The base carries a palletizing arm on a concrete floor with M20 anchors, within 1,050 × 900 mm, and takes a tilting moment of 13 kN m. A reducer of 430 mm case diameter sits in it, 25 mm deep, its flange 265 mm above the floor on twenty M12 screws on a 460 circle; fifteen more screws, 130 mm long, go into the reducer from below. Behind the turning axis, a stop slider with its buffers runs in a curved track at 315 mm radius, 60 wide and 56 deep from the flange's level, 42° to each side, and hits its ends with 130 kN; a cover over it takes fourteen M12 screws at radii of 270 and 360. A connector panel of 316 × 150 mm closes the rear, centred 100 mm up, and its cables run to the axis and up through it. We need 200 a year in dusty, wet halls.

Grey iron, sand cast upright, gives a stiff hollow body in one piece. Its bell has walls of about 22 mm; 13 kN m on a ring of 240 mm radius is only about 3 MPa, so stiffness and casting decide the wall.

The foot is 800 mm square and 30 thick. Eight anchors stand in pairs near its corners, where four ribs run up to the bell. The rear four carry about 4.6 kN each. A hit on the stop, 130 kN at 315 mm, also turns the base with 41 kN m: about 12 kN across each of the eight, at 442 mm from the axis.

The bell is open below, so the long screws can be reached with the base on a stand. One core forms this room, the connector box and the hollows under the track, whose floor stays 18 mm thick. The track's ends are turned 8.7° from radial, so that a straight buffer meets them square. In a wet hall, water comes through the cover's slot; in a closed track it would stand round the slider and rust its buffers. The slider fills the track to within 0.4 mm, so one drain would leave the water on its far side. Two 10 mm holes therefore lead out through the bay's 40 mm outer wall, 35° to each side of straight behind, where the water runs down beside the connector box. They are centred 213 mm above the floor and so reach 1 mm under the track's bottom, which leaves no sill.

The walls have 2° of draft, and most machined faces 3 mm of stock. Sole, reducer seat, track, panel face and a front datum edge are milled.

The part in CadQuery (millimetres):

```python
"""Base."""

import math
import cadquery as cq


def circle_of(d, count, start=0):
    return [(d / 2 * math.cos(a), d / 2 * math.sin(a)) for a in (math.radians(start + 360 * k / count) for k in range(count))]


def corners_of(wide, high):
    return [(u * wide / 2, v * high / 2) for u, v in ((1, 1), (-1, 1), (-1, -1), (1, -1))]


def oblong(u0, u1, v0, v1, *radius):
    return [(u0, v0, *radius), (u1, v0, *radius), (u1, v1, *radius), (u0, v1, *radius)]


DRAFT, STOCK = 2, 3  # degrees and machining stock on sand castings
LEAD = 1
PITCH = {6: 1, 12: 1.75}
CLEAR = {20: 22}

# Reducer 1
R1_FLANGE, R1_CIRCLE, R1_COUNT, R1_SCREW, R1_CASE = 490, 460, 20, 12, 430
R1_FLANGE_AT, R1_FLANGE_THICK = 65, 35

FOOT, FOOT_THICK = 800, 30
CARRIER_1 = 365
BASE_TOP = CARRIER_1 - R1_FLANGE_AT - R1_FLANGE_THICK
BASE_BELL = [(0, 0), (335, 0), (254, 150, 120), (246, BASE_TOP + STOCK), (0, BASE_TOP + STOCK)]
BASE_ROOM = [(0, -70), (297, -70), (300, -STOCK), (298, 25, 30), (232, 146, 130), (230, 212, 10), (212, 228), (212, BASE_TOP + STOCK), (209, BASE_TOP + 50), (0, BASE_TOP + 50)]
BASE_RIB = [(494, 15, 10), (490, 14, 38), (245, 9, 205)]  # reach, half width, height
BOX_HALF, BOX_REAR, BOX_TOP = 180, 490, 195  # connector box
PANEL_SEAT = cq.Plane(origin=(0, BOX_REAR, 100), xDir=(1, 0, 0), normal=(0, 1, 0))
PANEL_WINDOW = (272, 108, 12)
BOX_FLOOR = 24
BASE_CLIP, BASE_EARTH = (-50, 322), (-110, 390)
ANCHORS = corners_of(700, 540) + corners_of(540, 700)
TOP_FACE = cq.Plane(origin=(0, 0, BASE_TOP), xDir=(1, 0, 0), normal=(0, 0, 1))
STOP_PIN_OUT = 315
CRASH_LONG = 95
SLIDER_HALF = 9
SLIDER_TRAVEL = 16
CRASH_HALF = math.degrees(math.asin(CRASH_LONG / 2 / STOP_PIN_OUT))
TRACK_HALF, TRACK_WIDE, TRACK_DEEP, TRACK_CORNER = SLIDER_TRAVEL + SLIDER_HALF + 2 * CRASH_HALF, 60, 56, 10.5  # wide enough for a buffer, a steel tube that folds when it is hit
STOP_BAY, STOP_BAY_ROOMS = (294, 51, 196, 24), [((262, 45.5, 208, 14), 191), ((213, 44, 108, 14), 222)]  # sectors: the bay that carries the track; its hollows, with their heights
ZERO_NOTCH = (20, 8, 8)


def round_axis_1(radius, *angles):
    """Points at those angles from straight behind."""
    return [circle_of(2 * radius, 1, 90 + angle)[0] for angle in angles]


def outline(corners):
    """A sketch from corners (u, v) or (u, v, radius)."""
    points = [c[:2] for c in corners]
    drawn = cq.Sketch().polygon(points + points[:1])
    for u, v, radius in (c for c in corners if len(c) == 3):
        drawn = drawn.vertices(cq.selectors.NearestToPointSelector((u, v, 0))).fillet(radius).reset()
    return drawn


def sector(radius, half, wide, corner, skew=0):
    """A stretch of a ring, half degrees on each side of y. Its ends are radial, or turned outward by skew."""
    ends = []
    for side, out in ((-1, -wide), (-1, 2 * radius), (1, 2 * radius), (1, -wide)):
        x, y = round_axis_1(radius, side * half)[0]
        dx, dy = round_axis_1(out, side * (half + skew))[0]
        ends.append((x + dx, y + dy))
    return (
        cq.Sketch()
        .circle(radius + wide / 2)
        .circle(radius - wide / 2, mode="s")
        .polygon(ends + ends[:1], mode="i")
        .vertices()
        .fillet(corner)
        .reset()
    )


def turned(profile):
    """Revolves corners (radius, height) about z."""
    return cq.Workplane("XZ").placeSketch(outline(profile)).revolve(360, (0, 0, 0), (0, 1, 0))


def blend(part, feature, radius):
    """Joins a feature to the part and fillets the edges where they meet."""
    skins = [body.val().Shells()[0] for body in (part, feature)]

    def on_both(edge):
        middle = cq.Vertex.makeVertex(*edge.positionAt(0.5).toTuple())
        return all(skin.distance(middle) < 0.01 for skin in skins)

    return part.union(feature).edges().filter(on_both).fillet(radius)


def tap(part, on, at, d, deep):
    """Tapped holes; the drill goes deeper."""
    thread = cq.Workplane(on).pushPoints(at).circle(d / 2).extrude(-deep)
    drill = cq.Workplane(on).pushPoints(at).circle((d - PITCH[d]) / 2).extrude(-deep - 2 * PITCH[d])
    return part.cut(thread).cut(drill)


# Casting: foot, bell, connector box and stop bay
foot = (
    cq.Workplane("XY", origin=(0, 0, -STOCK))
    .placeSketch(outline(oblong(-FOOT / 2, FOOT / 2, -FOOT / 2, FOOT / 2, 70)))
    .extrude(FOOT_THICK + STOCK, taper=DRAFT)
    .faces(">Z")
    .edges()
    .fillet(6)
)
base = blend(foot, turned(BASE_BELL), 20)
connector_box = (
    cq.Workplane("XY", origin=(0, 0, -STOCK))
    .placeSketch(outline(oblong(-BOX_HALF, BOX_HALF, 100, BOX_REAR + 30)))
    .extrude(BOX_TOP + STOCK, taper=DRAFT)
    .faces(">Z")
    .edges("|Y")
    .fillet(10)
)
base = blend(base, connector_box, 8)
base = base.union(cq.Workplane("XY").placeSketch(sector(*STOP_BAY)).extrude(BASE_TOP + STOCK, taper=DRAFT))

# ribs to the corners
rib = (
    cq.Workplane("XY")
    .placeSketch(*[outline(oblong(200, r, -half, half, 6)).moved(cq.Location((0, 0, z))) for r, half, z in BASE_RIB])
    .loft(ruled=True)
)
for angle in range(45, 360, 90):
    base = base.union(rib.rotate((0, 0, 0), (0, 0, 1), angle))

# Cores
core = turned(BASE_ROOM).union(
    cq.Workplane(PANEL_SEAT)
    .workplane(offset=-20)
    .placeSketch(outline(oblong(-156, 156, -78, PANEL_SEAT.origin.z - BOX_FLOOR, 14)))
    .extrude(-380)
)
for room, top in STOP_BAY_ROOMS:
    core = core.union(cq.Workplane("XY", origin=(0, 0, BOX_FLOOR)).placeSketch(sector(*room)).extrude(top - BOX_FLOOR))
window_wide, window_high, window_corner = PANEL_WINDOW
core = core.union(
    cq.Workplane(PANEL_SEAT)
    .workplane(offset=-22)
    .placeSketch(cq.Sketch().rect(window_wide, window_high).vertices().fillet(window_corner))
    .extrude(30)
)
base = base.cut(core)

# Sole, reducer face, stop pad, panel face and datum edge
base = base.intersect(
    cq.Workplane("XY")
    .box(FOOT + 60, BOX_REAR + FOOT / 2 - 2, BASE_TOP, centered=(True, False, False))
    .translate((0, 2 - FOOT / 2, 0))
)

# Reducer bore, screws and zero notch
r = R1_CASE / 2
base = base.cut(
    cq.Workplane("XZ", origin=(0, 0, BASE_TOP))
    .polyline([(0, -42), (r, -42), (r, -LEAD), (r + LEAD, 0), (0, 0)])
    .close()
    .revolve(360, (0, 0, 0), (0, 1, 0))
)
base = tap(base, TOP_FACE, circle_of(R1_CIRCLE, R1_COUNT, 180 / R1_COUNT), R1_SCREW, 24)
notch_long, notch_wide, notch_deep = ZERO_NOTCH
base = base.cut(cq.Workplane(TOP_FACE).center(R1_FLANGE / 2, 0).slot2D(notch_long, notch_wide).extrude(-notch_deep))

# Stop track and its cover screws
base = base.cut(
    cq.Workplane(TOP_FACE)
    .placeSketch(sector(STOP_PIN_OUT, TRACK_HALF, TRACK_WIDE, TRACK_CORNER, -CRASH_HALF))
    .extrude(-TRACK_DEEP)
)
base = tap(base, TOP_FACE, [p for side in (1, -1) for p in round_axis_1(STOP_PIN_OUT + side * 45, -42, -22, -11, 0, 11, 22, 42)], 12, 24)

# One on each side of the slider, from outside the bay into the track and 1 mm under its bottom
for angle in (35, -35):
    drain = cq.Plane(
        origin=(*round_axis_1(392, angle)[0], BASE_TOP - TRACK_DEEP + 4),
        xDir=(0, 0, 1),
        normal=(*round_axis_1(1, angle)[0], 0),
    )
    base = base.cut(cq.Workplane(drain).circle(10 / 2).extrude(-49))

# Anchor washers, M20 anchors, locating pins, harness clip and earth
base = (
    base.cut(cq.Workplane("XY", origin=(0, 0, FOOT_THICK - 2)).pushPoints(ANCHORS).circle(42 / 2).extrude(3))
    .cut(cq.Workplane("XY").pushPoints(ANCHORS).circle(CLEAR[20] / 2).extrude(FOOT_THICK))
    .cut(cq.Workplane("XY").pushPoints(circle_of(730, 2)).circle(20 / 2).extrude(FOOT_THICK + 1))
    .cut(cq.Workplane("XY").pushPoints([BASE_CLIP, BASE_EARTH]).circle(8 / 2).extrude(BOX_FLOOR))
)

# Panel screws
base = tap(base, PANEL_SEAT, corners_of(296, 130) + [(0, 65), (0, -65)], 6, 12)

result = base
```
